- Carries a camera and its two plastic shells beside a robot's tool, and keeps the camera aimed.
- Datum: centre of a 13 mm cable hole in a flat on the wrist; x outward, z up.
- The flat is 30.8 mm wide, from z = −13.5 to 13. It has M3 threads, open to the wrist's inside, at y = ±10, z = 3 and −7.5, and 3.02 mm dowel holes, 3.3 deep, at y = ±10, z = 9.
- Camera: 60 g, 29 mm wide, its back at x = 29, with M3 threads at y = 0, z = −52.5 and −68.5.
- Upper shell: lands at x = 39, z = 12.5, with one M3 screw from above. As it comes down, buttons inside it pass at |y| > 11 beyond x = 29. Toward the flat it narrows to an arch, whose inside at y = ±13 lies under z = 11. A silicone grommet fills this arch from x = 16 to 22 and grips what passes through.
- Lower shell: lands at z = −97.7, with two M3 screws from below at x = 25.5, y = ±9.
- Cables run through the hole to the camera. That joint must be splash-proof.
- A 100 N knock at the lower end. Aim within 0.1°. 1,000 a year.

Aim matters more than weight here, so camera, shells and wrist all meet in one solid piece of 6061, milled from flat bar. A bent sheet bracket would be lighter, but in 3 mm sheet the knock gives 100 × 85 / 39 = 218 MPa, which leaves 5052-H32 bent. The solid leg springs too, by about 0.3° at the camera, but it comes back.

From the side it has a neck 22 mm long and 25 high on the flat, a 7 mm leg down to the lower shell, and a 5 mm arm out to the upper one. It is 26 mm wide. The arm is only 22, so the buttons pass it. At the leg's root the knock gives 100 × 85 / 212 = 40 MPa, well within 6061-T6.

Two 3 mm dowels, pressed 5 mm deep and 20 mm apart, set the angle. With 0.02 mm of play in each hole it stays within ±0.06°. Four long M3 screws pass through leg and neck and only clamp.

The cable bore runs right through. A counterbore 0.8 mm deep round its mouth takes a 1 mm O-ring against the flat. This seals the bore only: the four screw holes cross the joint outside the ring and lead into wrist and shells. So sealing thread locker goes on the screws' threads and under their heads. What squeezes out is wiped off, and the rest cures before the shells go on, as the liquid can crack their plastic. The neck's upper edges are bevelled 2.5 mm, to clear the upper shell's arch.

The part in CadQuery (millimetres):

```python
"""Camera frame. A neck to the wrist, a leg for the camera and an arm for the upper shell.

The origin lies on the wrist's axis: the brief's datum is at x = 38, z = -26.5 here.
"""

import cadquery as cq

BREAK = 0.3  # broken edge
PITCH = {2: 0.4, 2.5: 0.45, 3: 0.5, 4: 0.7, 5: 0.8, 6: 1, 10: 1.5}  # screws, nuts and standoffs that clamp metal are set with thread locker
CLEAR = {2: 2.4, 2.5: 2.9, 3: 3.4, 4: 4.5, 5: 5.5, 6: 6.6, 10: 11}
SUNK_HEAD = 2.24  # times the thread
SUNK_BELOW = 0.2
MODULE_FLAT = 38
MODULE_DOWEL, MODULE_DOWEL_DEEP = (3, 8), 5  # the frame's dowels: diameter and length, and how deep they are pressed in
CAMERA_MIDDLE = 77
CAMERA_BOTTOM = -127
CAMERA_FLOOR = 2.8
FRAME_WIDE, FRAME_TOP, FRAME_NOSE, FRAME_LEG, FRAME_ARM, FRAME_BORE, FRAME_BEVEL = 26, -14, -39, (60, 67), 5, 13, 2.5  # inside the shells
FRAME_ARM_WIDE = 22  # the buttons' tails pass the arm as the upper shell goes on
FRAME_CORD, FRAME_GROOVE = 1, 0.8  # O-ring round the bore
FRAME_MIDDLE = (FRAME_TOP + FRAME_NOSE) / 2
FRAME_SCREWS = [(y, z) for y in (-10, 10) for z in (-23.5, -34)]  # outside the O-ring: sealing thread locker goes on their threads and under their heads
FRAME_DOWELS = [(y, -17.5) for y in (-10, 10)]  # pressed into the frame, sliding in the wrist
SHELL_SCREWS = [(sum(FRAME_LEG) / 2, y) for y in (-9, 9)]
SENSOR_SCREWS = (-79, -95)


def core_d(m):
    return round(m - PITCH[m], 2)


def sink_d(m):
    return SUNK_HEAD * m + 2 * SUNK_BELOW


FRAME_FOOT = CAMERA_BOTTOM + CAMERA_FLOOR
FRAME_PROFILE = [(MODULE_FLAT, FRAME_TOP), (MODULE_FLAT, FRAME_NOSE), (FRAME_LEG[0], FRAME_NOSE), (FRAME_LEG[0], FRAME_FOOT), (FRAME_LEG[1], FRAME_FOOT),
                 (FRAME_LEG[1], FRAME_TOP - FRAME_ARM), (CAMERA_MIDDLE + FRAME_ARM, FRAME_TOP - FRAME_ARM), (CAMERA_MIDDLE + FRAME_ARM, FRAME_TOP)]

# Workplanes that face out of the part; ZY takes (z, y) and YX takes (y, x)
flat = cq.Workplane("ZY", origin=(MODULE_FLAT, 0, 0))
leg = cq.Workplane("ZY", origin=(FRAME_LEG[0], 0, 0))
top = cq.Workplane("XY", origin=(0, 0, FRAME_TOP))
foot = cq.Workplane("YX", origin=(0, 0, FRAME_FOOT))

beside_arm = (
    cq.Workplane("YZ", origin=(FRAME_LEG[1], 0, FRAME_TOP))
    .pushPoints([(side * (FRAME_ARM_WIDE + FRAME_WIDE) / 2, 0) for side in (-1, 1)])
    .rect(FRAME_WIDE, 4 * FRAME_ARM)
    .extrude(FRAME_WIDE)
)

frame = (
    cq.Workplane("XZ")
    .polyline(FRAME_PROFILE)
    .close()
    .extrude(FRAME_WIDE / 2, both=True)
    .faces(">Z")
    .edges("|X")
    .chamfer(FRAME_BEVEL)
    .cut(beside_arm)
)

# The flat: screws, bore with its O-ring groove, and dowels
frame = (
    frame.copyWorkplane(flat)
    .pushPoints([(z, y) for y, z in FRAME_SCREWS])
    .hole(CLEAR[3])
    .copyWorkplane(flat)
    .pushPoints([(FRAME_MIDDLE, 0)])
    .cboreHole(FRAME_BORE, FRAME_BORE + 2 * FRAME_CORD, FRAME_GROOVE)
    .copyWorkplane(flat)
    .pushPoints([(z, y) for y, z in FRAME_DOWELS])
    .cskHole(MODULE_DOWEL[0], MODULE_DOWEL[0] + 2 * BREAK, 90, depth=MODULE_DOWEL_DEEP)
)

# The sensor's screws through the leg, and the hole in the arm
frame = (
    frame.copyWorkplane(leg)
    .pushPoints([(z, 0) for z in SENSOR_SCREWS])
    .cskHole(CLEAR[3], sink_d(3), 90)
    .copyWorkplane(top)
    .pushPoints([(CAMERA_MIDDLE, 0)])
    .hole(3, 6)
)

# Blind threads in the foot, drilled three pitches deeper
shell_screws = [(y, x) for x, y in SHELL_SCREWS]
frame = (
    frame.copyWorkplane(foot)
    .pushPoints(shell_screws)
    .hole(3, 8)
    .copyWorkplane(foot)
    .pushPoints(shell_screws)
    .hole(core_d(3), 8 + 3 * PITCH[3])
)

result = frame
```
